This part closes the top of an upright pump motor and carries its upper bearing. Heights are from the top face of the motor frame.

- Frame: 106 mm bore, 114 mm barrel, four M4 threads on a 124 mm circle at 17, 107, 197 and 287 degrees.
- Bearing: 6202 (35 x 15 x 11), lower face at -8 mm. A wave washer above it fills 1.2 mm and pushes up with about 60 N.
- Shaft: ground to 14 mm between +4 and +12, for a bought 14 x 24 x 5 lip seal.
- Fan: 116 mm across, underside at +14. It blows air down between the barrel and the fan cover, whose bore is 139 mm.
- Fan cover: rests at +8 at 45, 135, 225 and 315 degrees; M4 side screws at +7, at 0 and 180 degrees.

Coolant splashes about, and the motor is to be IP54. Light weight matters. 8,000 a year.

Three fits must share one axis here: frame, bearing and shaft seal. I die cast the shield in A380 for low mass and turn all three from below in one chucking.

The spigot is 105.94 mm, 0.06 mm smaller than the frame's bore, and 4 mm deep. The bearing bore is 12.2 mm deep, 11 for the bearing and 1.2 for the wave washer, which pushes on the ledge where the bore steps down to 24 mm. The lip seal goes in through the bearing bore and stops at +10.5 mm against a lip with a 19 mm hole, well clear of the shaft.

The web is 4 mm thick, and the washer's 60 N puts 15 N on each screw. The web ends at the barrel's 114 mm, so only four screw ears and six tabs stand in the fan's air. Four tabs are 8 mm high and carry the cover. Two are 12 mm high, to have metal above the side threads. Nothing is higher than 12 mm, which leaves 2 mm under the fan.

The model, in CadQuery:

```python
"""End shield."""

from math import copysign
import cadquery as cq

SHIELD_Z = 392
UPPER_BEARING_Z = 384
FIT_LEAD = (0.5, 0.5)
RUBBER_LEAD = (0.4, 1.2)
MOTOR_D = 141
SPIGOT_PLAY = 0.06
UPPER_BEARING = (35, 15, 11)
LIP_SEAL, LIP_SEAL_Z, LIP_STOP_D, WAVE_H = (24, 14, 5), 397.5, 19, 1.2
STATOR_D = 106
SHIELD_SPIGOT_D = STATOR_D - SPIGOT_PLAY
BARREL_D = 114
FIN_R = 69.25
EAR_R = 62
EAR_ANGLE = 17
EAR_T = 4
SHIELD_H = 12
REST_H = 8
COVER_SCREW_Z = 399
M4_HOLE = 4.5


def turned(*corners):
    """Round piece from its half section; a corner is (r, z) or (r, z, fillet)."""
    points = [c[:2] for c in corners]
    s = cq.Sketch().polygon(points + points[:1])
    for r, z, radius in [c for c in corners if len(c) == 3]:
        s = s.reset().vertices(cq.selectors.NearestToPointSelector((r, z, 0))).fillet(radius)
    return cq.Workplane("XZ").placeSketch(s.reset()).revolve(360, (0, 0, 0), (0, 1, 0))


def bore(d, mouth, floor, lead=FIT_LEAD):
    """Bore about z, with a lead-in at its mouth."""
    throat = mouth + copysign(lead[1], floor - mouth)
    return turned((0, mouth), (d / 2 + lead[0], mouth), (d / 2, throat), (d / 2, floor), (0, floor))


def shield_body():
    """Four ears bolt to the frame; the fan cover's dents rest on four tabs, and two more take its screws."""
    low, spigot, rim = UPPER_BEARING_Z - SHIELD_Z, SHIELD_SPIGOT_D / 2, BARREL_D / 2
    body = turned((0, low), (21, low), (21.4, 0, 1.5), (spigot - 4, 0, 1.5), (spigot - 3.5, -4),
                  (spigot, -4), (spigot, 0), (rim, 0), (rim - 0.2, EAR_T),
                  (21.4, EAR_T, 1), (21.2, 8, 2), (16, 8, 1), (15.8, SHIELD_H), (0, SHIELD_H))
    ears = cq.Workplane("XY").polarArray(EAR_R - 3, EAR_ANGLE, 360, 4).slot2D(16, 10).extrude(EAR_T, taper=2)
    body = body.union(ears)
    for count, start, height in ((2, 0, SHIELD_H), (4, 45, REST_H)):
        tabs = cq.Workplane("XY").polarArray(EAR_R - 2, start, 360, count).rect(12, 10).extrude(EAR_T, taper=2)
        body = body.union(tabs)
        fin = (
            cq.Workplane("XY", origin=(FIN_R - 3.3, 0, 0))
            .placeSketch(cq.Sketch().rect(6.8, 11).vertices().fillet(2.5).reset())
            .extrude(height, taper=1)
        )
        for i in range(count):
            body = body.union(fin.rotate((0, 0, 0), (0, 0, 1), start + i * 360 / count))
    return body


low = UPPER_BEARING_Z - SHIELD_Z
roof = low + UPPER_BEARING[2] + WAVE_H
lip_stop = cq.Workplane("XY").circle(LIP_STOP_D / 2).extrude(2 * SHIELD_H, both=True)
ear_holes = (
    cq.Workplane("XY")
    .polarArray(EAR_R, EAR_ANGLE, 360, 4)
    .circle(M4_HOLE / 2)
    .extrude(2 * SHIELD_H, both=True)
)
cover_screw = (
    cq.Workplane("YZ", origin=(EAR_R, 0, COVER_SCREW_Z - SHIELD_Z))
    .circle(4 / 2)
    .extrude(MOTOR_D / 2 - EAR_R)
)

result = (
    shield_body()
    .cut(bore(UPPER_BEARING[0], low, roof))
    .cut(bore(LIP_SEAL[0], roof, LIP_SEAL_Z + LIP_SEAL[2] - SHIELD_Z, RUBBER_LEAD))
    .cut(lip_stop)
    .cut(ear_holes)
    .cut(cover_screw)
    .cut(cover_screw.rotate((0, 0, 0), (0, 0, 1), 180))
)
```
